- Links a floor scrubber's squeegee to the arms that tow it, and carries the castors that set its height.
- Datum: brush axis; x rearward, y sideways, z from the floor.
- The squeegee's flat top lies at z 58 and hangs by two M8 hand knobs at x 300, y ±92. It comes off often.
- Its suction nozzle rises at x 314, y 0, with a hexagon of 41 mm across flats.
- Two castors with M8 stems stand at x 378, y ±70.
- Two upright link lugs are fixed on top, each with a foot of 24 × 8 mm, at x 364, |y| 30 to 38.
- The brush deck's round skirt, 265 mm in radius, is just ahead and must not touch.
- The hanging squeegee weighs about 4 kg. It curves forward round the brush, so its centre of gravity lies near x 195; allow 120 N there for bumps.
- Dirty water and detergent. 600 a year.

Everything here mounts from above or below on one level, so a flat plate is enough. It is laser cut from 5 mm S235. The lugs are welded on, and the whole is powder coated against dirty water.

The plate runs from x 270 to 396 and is 236 mm wide. Its front edge clears the skirt by 5 mm. At the rear it narrows to 168 mm, which still leaves 18 mm behind the castor stems' centres.

The nozzle's hexagon is 47.3 mm over its corners, so a 50 mm hole lets the squeegee drop away with its nozzle in place. Knobs and castors have 9 mm holes.

The squeegee's weight acts well ahead of the knobs, 157 mm from the lugs' front edge. Even if only the 76 mm across the lugs carries it, 120 N × 157 mm / 317 mm³ gives about 59 MPa, a quarter of the steel's yield strength of 235 MPa.

The part in build123d (millimetres):

```python
"""Squeegee carrier."""

import math
from build123d import *

def rounded(corners, inset=0.0):
    """A face from corners (u, v) or (u, v, radius), drawn in by inset."""
    points, edges, ends = [Vector(c[0], c[1]) for c in corners], [], []
    for before, here, after, corner in zip(points[-1:] + points, points, points[1:] + points[:1], corners):
        a, b = (before - here).normalized(), (after - here).normalized()
        radius, half = corner[2] if len(corner) > 2 else 0, math.acos(a.dot(b)) / 2
        back = radius / math.tan(half)
        ends.append((here + a * back, here + (a + b).normalized() * (radius / math.sin(half) - radius), here + b * back, radius))
    for (start, middle, end, radius), following in zip(ends, ends[1:] + ends[:1]):
        if radius:
            edges.append(Edge.make_three_point_arc(start, middle, end))
        if (following[0] - end).length > 1e-6:
            edges.append(Edge.make_line(end, following[0]))
    rim = Wire(edges)
    face = Face(rim.offset_2d(-inset) if inset else rim)
    return face if face.normal_at().Z > 0 else -face


def both_sides(half):
    """Corners of an outline that is symmetric about its first axis."""
    return [*half, *((c[0], -c[1], *c[2:]) for c in half[::-1] if c[1])]


HERE, SIDES, CUT = Location(), (-1, 1), Mode.SUBTRACT
CLEAR = {4: 4.5, 5: 5.5, 6: 6.6, 8: 9}  # clearance holes; a tapped hole is drawn at its thread's size


def raised(places, height):
    return [place * Pos(0, 0, height) for place in places]


def slab(plane, outline, start, end, mode=Mode.ADD, taper=0):
    """Extrudes an outline between two heights above a plane."""
    plane = Plane(plane) if isinstance(plane, Location) else plane
    extrude((plane.offset(start) * outline).face(), abs(end - start), dir=plane.z_dir * math.copysign(1, end - start), mode=mode, taper=taper)


def rod(d, start, end, at=HERE, mode=Mode.ADD):
    with Locations(*raised(at if isinstance(at, list) else [at], (start + end) / 2)):
        Cylinder(d / 2, abs(end - start), mode=mode)


def bore(places, d, start=-30, end=30):
    rod(d, start, end, places, CUT)


SWING = 26
FRONT_ARC = Pos(-16, 0)
FRONT_ARC_R = 302
REAR_ARC = Pos(24, 0)
REAR_ARC_R = 318
SQUEEGEE_Z = (38, 58)
CARRIER_T = 5
CARRIER_HALF = 118
CARRIER_FOOT = SQUEEGEE_Z[1] + CARRIER_T
KNOBS = [Pos(300, s * 92, CARRIER_FOOT) for s in SIDES]
CASTORS = [Pos(378, s * 70) * Rot(0, 0, -SWING) for s in SIDES]
PORT = Pos((FRONT_ARC.position.X + FRONT_ARC_R + REAR_ARC.position.X + REAR_ARC_R) / 2, 0, SQUEEGEE_Z[1])

with BuildPart() as carrier:
    slab(Plane.XY, rounded(both_sides([(270, CARRIER_HALF, 12), (340, CARRIER_HALF, 30), (396, 84, 16)])), SQUEEGEE_Z[1], CARRIER_FOOT)
    bore(KNOBS, CLEAR[8])
    bore(CASTORS, CLEAR[8], 0, CARRIER_FOOT)
    bore(PORT, 50)

result = carrier.part
```
